We need to stand a vertical slide on a horizontal one in a micromanipulator. Everything is measured from the middle of the horizontal carriage's top, y to the rear.

That carriage is 75 mm square overall, but its top face is only 59 mm deep, from y −29.5 to 29.5. It has M4 threads at (−18, 23) and (18, −23), and 3 mm dowels standing 5 mm up at (−18, −23) and (18, 23). The vertical slide is 75 mm square and 36 mm deep. Its back belongs at y 27, its centre at z 68.5. M4 screws come through it at (x, z) = (18, 45.5) and (−18, 91.5), and it slips onto 3 mm dowels at (18, 91.5) and (−18, 45.5). Its front half moves 10 mm up and down.

Slide and probe weigh 1.5 kg, centred 50 mm ahead of y 27. A touch of 2 N on the probe acts 96 mm ahead. The tip is watched at micrometre scale, so stiffness matters more than strength. 300 a year.

Stiffness and squareness decide this one, so it is an L milled from solid 6061 aluminium; two bolted plates would add a joint in the tip's path.

The upright is 14 mm thick, 75 mm wide and 96 mm high. Over its free 79 mm, the 2 N touch, 103 mm ahead of the middle of its thickness, bends it by 2 x 103 x 79² / (2 x 69,000 x 17,150) = 0.5 µm at its top, and the probe sinks by 1.4 µm. The slide's weight adds about 2 µm at the top, which is constant and does no harm.

The base is 17 mm thick. At the bottom of its travel the slide's moving half comes down to z 21, so 4 mm stays free. The M4 heads are sunk 12 mm and grip 5 mm; the rear one just clears the upright's face.

Below, one dowel hole is 0.03 mm over size and the other 0.2, so one locates and the other only sets the angle. In the upright the dowels are pressed in, and the M4 threads go right through.

CAD program (CadQuery, mm):

```python
"""Upright bracket."""

import math
import cadquery as cq

PITCH = {2: 0.4, 2.5: 0.45, 3: 0.5, 4: 0.7, 5: 0.8, 6: 1.0, 8: 1.25}
CLEARANCE = {2: 2.4, 2.5: 2.9, 3: 3.4, 4: 4.5, 5: 5.5, 6: 6.6, 8: 9.0}
COUNTERBORE = {3: 6.0, 4: 7.5, 5: 9.5, 6: 11.0, 8: 14.0}
CARBIDE_POINT = 140
PRESS, SLIP, LOOSE = 0.02, 0.03, 0.2  # a dowel is tight in one piece and slips into the other; of two jig-drilled holes the second only clocks it
DOWN = (0, 0, -1)
FRONT = (0, -1, 0)
SLIDE = 75
BOLT_X, BOLT_Y = 23, 18  # the slides stack crosswise on two screws and two dowels
BASE_BOLTS, BASE_DOWELS = [(BOLT_X, BOLT_Y), (-BOLT_X, -BOLT_Y)], [(-BOLT_X, BOLT_Y), (BOLT_X, -BOLT_Y)]
TOP_BOLTS, TOP_DOWELS = ([(-y, x) for x, y in spots] for spots in (BASE_BOLTS, BASE_DOWELS))
BOLT_GRIP = 5
BRACKET_BASE, BRACKET_H, UPRIGHT_Y, UPRIGHT_T, Z_SLIDE_AT = 17, 96, 27, 14, 68.5


def level(spots, z):
    return [(x, y, z) for x, y in spots]


Z_SLIDE = cq.Plane((0, UPRIGHT_Y, Z_SLIDE_AT), DOWN, FRONT)


def reamed(p, spots, way, d, depth):
    core, run_on, mouth = math.ceil((d - 0.185) * 20) / 20, 0.7, d + 0.6
    tip = core / 2 / math.tan(math.radians(CARBIDE_POINT / 2))
    cutter = (
        cq.Workplane("XZ")
        .polyline([
            (0, 0),
            (mouth / 2, 0),
            (d / 2, (d - mouth) / 2),
            (d / 2, -depth),
            (core / 2, -depth),
            (core / 2, -depth - run_on),
            (0, -depth - run_on - tip),
        ])
        .close()
        .revolve(360, (0, 0, 0), (0, 1, 0))
        .val()
    )
    for s in spots:
        p = p.cut(cq.Workplane(obj=cutter.moved(cq.Plane(origin=s, normal=way).location)))
    return p


def dowel_holes(p, spots, way, d, depth):
    """Slip holes for a pair of dowels, made in a jig."""
    for spot, play in zip(spots, (SLIP, LOOSE)):
        p = reamed(p, [spot], way, d + play, depth)
    return p


half, back = SLIDE / 2, UPRIGHT_Y + UPRIGHT_T
p = (
    cq.Workplane("YZ")
    .polyline([(-half, 0), (back, 0), (back, BRACKET_H), (UPRIGHT_Y, BRACKET_H), (UPRIGHT_Y, BRACKET_BASE), (-half, BRACKET_BASE)])
    .close()
    .extrude(half, both=True)
)
p = (
    p.copyWorkplane(cq.Workplane("XY", origin=(0, 0, BRACKET_BASE)))
    .pushPoints(TOP_BOLTS)
    .cboreHole(CLEARANCE[4], COUNTERBORE[4], BRACKET_BASE - BOLT_GRIP, BRACKET_BASE)
)
p = dowel_holes(p, level(TOP_DOWELS, 0), DOWN, 3, 5.5)
p = p.copyWorkplane(cq.Workplane(Z_SLIDE)).pushPoints(BASE_BOLTS).hole(4, UPRIGHT_T)
p = reamed(p, [Z_SLIDE.toWorldCoords(s).toTuple() for s in level(BASE_DOWELS, 0)], FRONT, 3 - PRESS, 5)

result = p
```
